Design the lower cover of a CCS charging inlet. It shields the two DC contacts from spray, also while an AC connector is plugged in above. Origin: midway between the DC poles in the mating face; y up, z outward; mm.

- It closes on an oval rim, 66 x 39, at z = 0.
- Hinge: a level 2.5 pin at y = -28.7, z = -4, between lugs 19.6 apart. At 103° open it hangs on a wall edge 3.8 below the pin, at z = -8.4.
- It carries a rubber seal whose plugs hold it shut: an oval base 24 wide and 1.5 thick, cut to a 31.7 radius about the AC axis. Four 4 mm studs at (±13.5, ±6) have 2 mm necks.
- The AC axis is at y = 41.3. The AC cover there is 50 across; its tab reaches 31.5 at lower right, with its underside at z = 3.7, and must lap over this cover.
- A finger opens it with 5 to 30 N.
- Outdoors, -30 to +50 °C. Quantity: 20,000 a year.

This cover must stay shut beside an AC connector, so its upper edge decides the shape. The oval lid is cut to a 29 mm radius about the AC axis, 4 mm outside the AC cover. Clearance to real connectors is to be tested.

- **Height:** the lid's top is at 3.5 mm, which leaves 0.2 mm under the AC cover's tab.
- **Material:** it carries only finger loads, so unfilled PA6 is enough. It doesn't rust, and at 20,000 a year it is injection moulded.
- **Lid:** 2 mm thick, with a 1.5 mm deep rim that lands on the housing. A channel with ribs keeps the border from becoming a thick section.
- **Seal:** a recess 24.2 mm wide and 1.5 mm deep takes its base, and four 4 mm holes take its studs. The plugs hold the cover, so it needs no hook.
- **Hinge:** a cranked arm ends in a 19.2 mm knuckle with a 2.7 mm bore, formed by a side pin.
- **Opening:** a tab at the upper right corner gives the finger a hold far from the hinge.

The model, in CadQuery:

```python
"""DC cover. Origin on the AC axis, 35 behind the mating face; the brief's datum lies at (0, -41.3, 35) here. y up, z outward."""

from math import radians, tan
import cadquery as cq

DRAFT = 0.5
WALL = 2
PLAY = 0.2
FLANGE_W = 96.5
FACE = 35  # mating face above the flange: depth of the SAE J1772 groove
DC_Y = -41.3
DC_PITCH = 27
DC_AT = [(-DC_PITCH / 2, DC_Y), (DC_PITCH / 2, DC_Y)]
DC_SHROUD = 39
DC_BOSS = 25.2
HINGE_Z = 31
HINGE_Y = -70
HINGE_R = 3.4
LUG_GAP = 19.6
HINGE_D = 2.5
HINGE_L = 33
AC_COVER_D = 50
DC_COVER_TOP = 38.5
DC_TAB, GUSSET_Y, ARM_T = [(20, -24), (30.5, -33.5), (29, -18.5)], 5, 3.8
COVER_GAP, SEAL_GAP, DC_SEAL_W = 4, 6.6, 24.2  # the DC cover and its seal keep clear of the AC cover
STUD_D = 4
DC_STUDS = [(x, y + side * 6) for x, y in DC_AT for side in (-1, 1)]


def level(z):
    return cq.Workplane("XY", origin=(0, 0, z))


def dc_oval(width):
    return cq.Sketch().push([(0, DC_Y)]).slot(DC_PITCH, width).reset()


def hinge_arm(reach, top):
    """Knuckle along y at x = 0, with a cranked, gusseted arm toward +x."""
    half, under = LUG_GAP / 2 - PLAY, top - WALL
    leg = HINGE_R + (under - HINGE_Z) * tan(radians(DRAFT))
    depth = under - HINGE_Z + 2 * HINGE_R
    knuckle = (
        cq.Workplane("XZ")
        .polyline([(-HINGE_R, HINGE_Z), (HINGE_R, HINGE_Z), (leg, under), (-leg, under)])
        .close()
        .extrude(LUG_GAP / 2, both=True)
        .union(cq.Workplane("XZ").center(0, HINGE_Z).circle(HINGE_R).extrude(LUG_GAP / 2, both=True))
        .intersect(level(under).rect(40, 2 * half).extrude(-depth, taper=DRAFT))
    )
    gussets = (
        cq.Workplane("XZ")
        .polyline([
            (HINGE_R - 0.5, HINGE_Z - 0.5),
            (reach - 3, FACE + PLAY),
            (reach, FACE + PLAY),
            (reach, under),
            (HINGE_R - 0.5, under),
        ])
        .close()
        .extrude(half, both=True)
        .intersect(
            level(under)
            .pushPoints([(0, -GUSSET_Y), (0, GUSSET_Y)])
            .rect(40, WALL)
            .extrude(-depth, taper=DRAFT)
        )
    )
    # the strap runs on over the outside of the lid
    strap = (
        level(under)
        .center(-leg, 0)
        .rect(leg + reach + 6, 2 * half, centered=(False, True))
        .extrude(ARM_T, taper=2)
        .faces(">Z")
        .edges()
        .fillet(1)
    )
    # cored from outside
    core = (
        level(under + ARM_T)
        .placeSketch(cq.Sketch().rect(3, 2 * half - 4).vertices().fillet(1))
        .extrude(HINGE_Z + 3 - under - ARM_T, taper=1)
    )
    pin = cq.Workplane("XZ").center(0, HINGE_Z).circle(HINGE_D / 2 + PLAY / 2).extrude(HINGE_L / 2, both=True)
    return knuckle.union(gussets).union(strap).cut(core).cut(pin)


def dc_cover_outline(width, margin):
    """An oval, cut back so that it keeps a margin from the AC cover."""
    return dc_oval(width).circle(AC_COVER_D / 2 + margin, mode="s")


under = DC_COVER_TOP - WALL
depth = under - FACE

lid = (
    level(under)
    .placeSketch(dc_cover_outline(DC_SHROUD, COVER_GAP))
    .extrude(WALL)
    .faces(">Z")
    .edges()
    .fillet(0.6)
)

# thumb tab, rounded along the edges that stand out from the lid
tab = (
    level(under)
    .placeSketch(cq.Sketch().polygon(DC_TAB + DC_TAB[:1]).vertices(">Y").fillet(3.5))
    .extrude(WALL)
    .faces(">Z")
    .edges("%CIRCLE")
    .fillet(0.6)
)

skirt = (
    level(under)
    .center(0, DC_Y)
    .slot2D(DC_PITCH + DC_SHROUD, DC_SHROUD)
    .extrude(-depth, taper=1)
    .cut(level(under).circle(AC_COVER_D / 2 + COVER_GAP).extrude(-depth, taper=-1))
)
cover = lid.union(tab).union(skirt)

# channel with three ribs, and the seal's recess
channel = (
    level(FACE)
    .placeSketch(dc_cover_outline(DC_SHROUD - 3, SEAL_GAP))
    .extrude(depth)
    .cut(level(FACE).placeSketch(dc_oval(DC_BOSS + 3)).extrude(depth))
    .cut(level(FACE).center(0, DC_Y).rect(FLANGE_W, WALL).extrude(depth))
    .cut(level(FACE).center(0, DC_Y).rect(WALL, FLANGE_W).extrude(depth))
)
seal = level(FACE).placeSketch(dc_cover_outline(DC_SEAL_W, SEAL_GAP)).extrude(depth)
cover = cover.cut(channel).cut(seal)

studs = level(under).pushPoints(DC_STUDS).circle(STUD_D / 2).extrude(WALL, taper=-DRAFT)
cover = cover.cut(studs)

arm = hinge_arm(DC_Y - DC_SHROUD / 2 - HINGE_Y + 0.8, DC_COVER_TOP)
result = cover.union(arm.rotate((0, 0, 0), (0, 0, 1), 90).translate((0, HINGE_Y, 0)))
```
